A folding aircraft arm swings on this pin, through 90 degrees, by hand, several times a day.

- The fixed side has two plastic cheeks with 4.0 mm holes. At the pin their inner faces are 29.3 mm apart and their outer faces 37.5 mm.
- The arm sits between them, 28.8 mm wide over the flanges of two bronze bushes with 4.0 mm bores, each 6.8 mm long with its flange. The bushes turn on the pin.
- In flight the arm pulls across the pin with up to 530 N.
- The pin must not creep out endways, yet it must come out in the field from either side.
- It gets wet from grass and sees no regular greasing.
- Quantity: 4,000 a year.

Strength is not the difficulty. At 3.95 mm diameter, 530 N in double shear is 22 MPa. Bending is the larger stress: 265 N at each end acts over 5.7 mm, from the middle of the bush across the 0.25 mm gap to the middle of the cheek. That is 1,510 N mm, or 250 MPa, and hardened 420 yields at over 1,000 MPa. Wear and rust matter more. I use stainless steel 420, turned, hardened and ground, so the bronze bushes wear and the pin does not.

A headed pin could leave on one side only. This one is plain, with a groove for a 3.2 mm retaining clip near each end; pull either clip and it slides out. The grooves are 37.9 mm apart on their inner edges, which leaves 0.4 mm of end play over the cheeks. They lie outside the cheeks, so the loaded length keeps its full section. Beyond each groove 1.5 mm of pin supports the clip. The ends have 0.4 mm chamfers to find the bushes. Overall length is 42.2 mm.

CAD program (build123d, mm):

```python
"""Fold pin."""

from build123d import *

PIVOT_D, PIVOT_PLAY = 4, 0.05
CLIP_GROOVE_D = 3.2
CLIP_GROOVE_W = 0.65
PIVOT_TAIL = 1.5
CHEEK_OUT = 18.8


def outline(points, plane=Plane.XY, corner=0, inset=0):
    anticlockwise = sum(a[0] * b[1] - a[1] * b[0] for a, b in zip(points, [*points[1:], points[0]])) > 0
    with BuildSketch(plane) as sketch:
        Polygon(*(points if anticlockwise else points[::-1]), align=None)
        if inset:
            offset(amount=-inset, kind=Kind.INTERSECTION)
        if corner:
            fillet(sketch.vertices(), corner)
    return sketch.sketch


def rectangle(x0, x1, y0, y1):
    return [(x0, y0), (x1, y0), (x1, y1), (x0, y1)]


def half_section(points):
    """(radius, z) points for a revolve about Z."""
    return outline(points, Plane.XZ)


FOLD_GRIP = 2 * CHEEK_OUT + 0.3
grip = FOLD_GRIP

with BuildPart() as pin:
    Cylinder((PIVOT_D - PIVOT_PLAY) / 2, grip + 2 * (CLIP_GROOVE_W + PIVOT_TAIL))
    chamfer(pin.edges().filter_by(GeomType.CIRCLE), 0.4)
    for side in (1, -1):
        revolve(half_section(rectangle(CLIP_GROOVE_D / 2, PIVOT_D, side * grip / 2, side * (grip / 2 + CLIP_GROOVE_W))), Axis.Z, mode=Mode.SUBTRACT)

result = pin.part
```
